Needed 400,000 times a year, this pin carries the sprung jaw of a pedal binding and has to stay put under vibration and in mud. From the binding's middle, the jaw's ears have 4.1 mm holes and lie between 16.1 and 18 each side; the aluminium body supports the pin from 18.3 to 24.4 on the crank side, the only side it can enter from, and in a blind hole 4.0 across from 18.3 to 21.8 on the other. Between the ears sits a loose sleeve of 4.2 bore, on which spring coils centred 8.7 each side press with up to about 270 N together.

Treated as a bare beam between the supports, a 3.9 mm shank bears 135 N x 9.6 mm / 5.8 mm³ = about 220 MPa. Boron steel 23MnB4 at class 10.9 yields at about 900, and it can be cold headed and thread rolled. Zinc plating follows.

The thread is M5 and sits right under the head. Being thicker than the shank, it lets the shank slide through the tapped side, the jaw and the sleeve, and only bites for the last few millimetres. It engages 5.2 mm, a full diameter, which is enough in aluminium for a pin that is only lightly tightened. Thread locker keeps it there.

The shank is 45.9 long under the head, so its rounded tip reaches 3.2 mm into the blind hole and stops 0.3 short of the end. The head is 6.8 across and only 2 high, with a 3 mm hex socket.

The model, in FreeCAD:

```python
"""Pivot bolt. Z runs along it toward the crank; z = 0 is the underside of the head, 24.4 from the binding's middle."""

import math

import FreeCAD as App
import Part
from FreeCAD import Vector

EAR_PAD_X = 18.3
BOLT_D, BOLT_THREAD, BOLT_PITCH, BOLT_SEAT, BOLT_TIP = 3.9, 5, 0.8, 24.4, -21.5  # M5 under the head
BOLT_HEAD_D, BOLT_HEAD_H, BOLT_HEAD_R, BOLT_SOCKET, BOLT_SOCKET_DEPTH = 6.8, 2, 1.5, 3, 1.5  # a low head on a pad, for a full diameter of thread

BOLT_L, BOLT_THREAD_L, BOLT_BLANK = BOLT_SEAT - BOLT_TIP, BOLT_SEAT - EAR_PAD_X - 0.1, BOLT_THREAD - 0.65 * BOLT_PITCH


def quarter_arc(start, corner, end):
    """Quarter circle from start to end, rounding off the square corner between them."""
    centre = start + end - corner
    middle = centre + (corner - centre) * math.sqrt(0.5)
    return Part.Arc(start, middle, end).toShape()


tip = [Vector(0, 0, -BOLT_L), Vector(BOLT_D / 2 - 0.4, 0, -BOLT_L)]
shank = [
    Vector(BOLT_D / 2, 0, -BOLT_L + 0.4),
    Vector(BOLT_D / 2, 0, -BOLT_THREAD_L - 0.4),
    Vector(BOLT_BLANK / 2, 0, -BOLT_THREAD_L),
    Vector(BOLT_THREAD / 2, 0, -BOLT_THREAD_L),
    Vector(BOLT_THREAD / 2, 0, -BOLT_PITCH),
    Vector(BOLT_BLANK / 2, 0, -BOLT_PITCH),
    Vector(BOLT_BLANK / 2, 0, 0),
    Vector(BOLT_HEAD_D / 2 - 0.3, 0, 0),
]
rim = [Vector(BOLT_HEAD_D / 2, 0, 0.3), Vector(BOLT_HEAD_D / 2, 0, BOLT_HEAD_H - BOLT_HEAD_R)]
top = [Vector(BOLT_HEAD_D / 2 - BOLT_HEAD_R, 0, BOLT_HEAD_H), Vector(0, 0, BOLT_HEAD_H), tip[0]]

profile = Part.Wire(
    Part.makePolygon(tip).Edges
    + [quarter_arc(tip[-1], Vector(BOLT_D / 2, 0, -BOLT_L), shank[0])]
    + Part.makePolygon(shank).Edges
    + [quarter_arc(shank[-1], Vector(BOLT_HEAD_D / 2, 0, 0), rim[0])]
    + Part.makePolygon(rim).Edges
    + [quarter_arc(rim[-1], Vector(BOLT_HEAD_D / 2, 0, BOLT_HEAD_H), top[0])]
    + Part.makePolygon(top).Edges
)
bolt = Part.Face(profile).revolve(Vector(0, 0, 0), Vector(0, 0, 1), 360)

socket_r = BOLT_SOCKET / math.cos(math.pi / 6) / 2
corners = [
    Vector(socket_r * math.cos(i * math.pi / 3), socket_r * math.sin(i * math.pi / 3), BOLT_HEAD_H)
    for i in range(6)
]
socket = Part.Face(Part.makePolygon(corners + corners[:1])).extrude(Vector(0, 0, -BOLT_SOCKET_DEPTH))

result = bolt.cut(socket)
Part.show(result)
```
